- Connects a crank on the ankle motor to a lever on a running robot's foot.
- Pin centres 290 mm apart; both pins are 8 mm and parallel.
- Each end turns on a drawn-cup needle bearing, 8 x 12 x 8, pressed into this part.
- On each pin there is 8.2 mm between collar and washer.
- Force: up to 2.2 kN, pull in push-off, push when the toes are lifted. It reverses with every step.
- It swings about 80° on its pins.
- Light, since it moves with the shank. Outdoors, with spray and grit.
- 100 a year.

Buckling decides the section, since pull alone would allow a much thinner rod. The room on the pins sets the thickness at 8 mm, which is also the bearing's length. With a width of 10 mm in 7075, the weaker direction buckles at π² x 71,700 x 427 / 290² = 3.6 kN, taken as hinged at both ends. That is 1.6 times the load.

Each eye has a 10 mm radius round a bore of 11.96 mm, a press fit for the cup. The metal beside the bearing is 64 mm², so 2.2 kN makes 34 MPa there. Curves of 30 mm radius lead from eye to bar, because the load reverses with every step and a sharp corner would start a crack.

Thickness and outline are constant through the depth, so it is a simple profile to mill from plate, and both bores can be cut in the same clamping to keep them parallel.

CAD program (build123d, mm):

```python
"""Ankle rod."""

import math
from build123d import *

CUP_PRESS = 0.04
SHANK = 400
CUP_OUTSIDE = {8: 12, 16: 22}
ANKLE_UNIT_DROP = 110
ROD_PIN = 8
ROD_THICK = 8
ROD_EYE = 10
ROD_WIDE = 10


def polar(radius, angle, centre=(0, 0)):
    return (centre[0] + radius * math.cos(math.radians(angle)), centre[1] + radius * math.sin(math.radians(angle)))


def belt(circles, plane=Plane.XY):
    """The outline that runs anticlockwise round (x, y, radius) circles on their tangents; a negative radius is a hollow."""
    tangents = []
    for (x0, y0, r0), (x1, y1, r1) in zip(circles, circles[1:] + circles[:1]):
        angle = math.degrees(math.atan2(y1 - y0, x1 - x0) - math.acos((r0 - r1) / math.hypot(x1 - x0, y1 - y0)))
        tangents.append((Vector(polar(r0, angle, (x0, y0))), Vector(polar(r1, angle, (x1, y1)))))
    with BuildSketch() as sketch:
        with BuildLine():
            for (start, end), (onward, _) in zip(tangents, tangents[1:] + tangents[:1]):
                Line(start, end)
                TangentArc(end, onward, tangent=end - start)
        make_face()
    return plane * sketch.face()


def spots(plane, points):
    """Places on a face, with Z out of the metal: for holes, and for the screws that go into them."""
    return [plane.location * Pos(*p) for p in points]


def drill(places, diameter, depth):
    with Locations(*places):
        Cylinder(diameter / 2, depth, align=(Align.CENTER, Align.CENTER, Align.MAX), mode=Mode.SUBTRACT)


UP = (0, 0, 1)


def level(z):
    return Plane.XY.offset(z)


length = SHANK - ANKLE_UNIT_DROP
thick = ROD_THICK
wide = ROD_WIDE
eye = ROD_EYE
pin = ROD_PIN

blend = 30
along, out = math.sqrt((eye + blend + 0.2) ** 2 - (wide / 2 + blend) ** 2), wide / 2 + blend
with BuildPart() as piece:
    extrude(belt([(0, 0, eye), (along, -out, -blend), (length - along, -out, -blend), (length, 0, eye), (length - along, out, -blend), (along, out, -blend)]), thick, UP)
    drill(spots(level(thick), [(0, 0), (length, 0)]), CUP_OUTSIDE[pin] - CUP_PRESS, thick)

result = piece.part
```
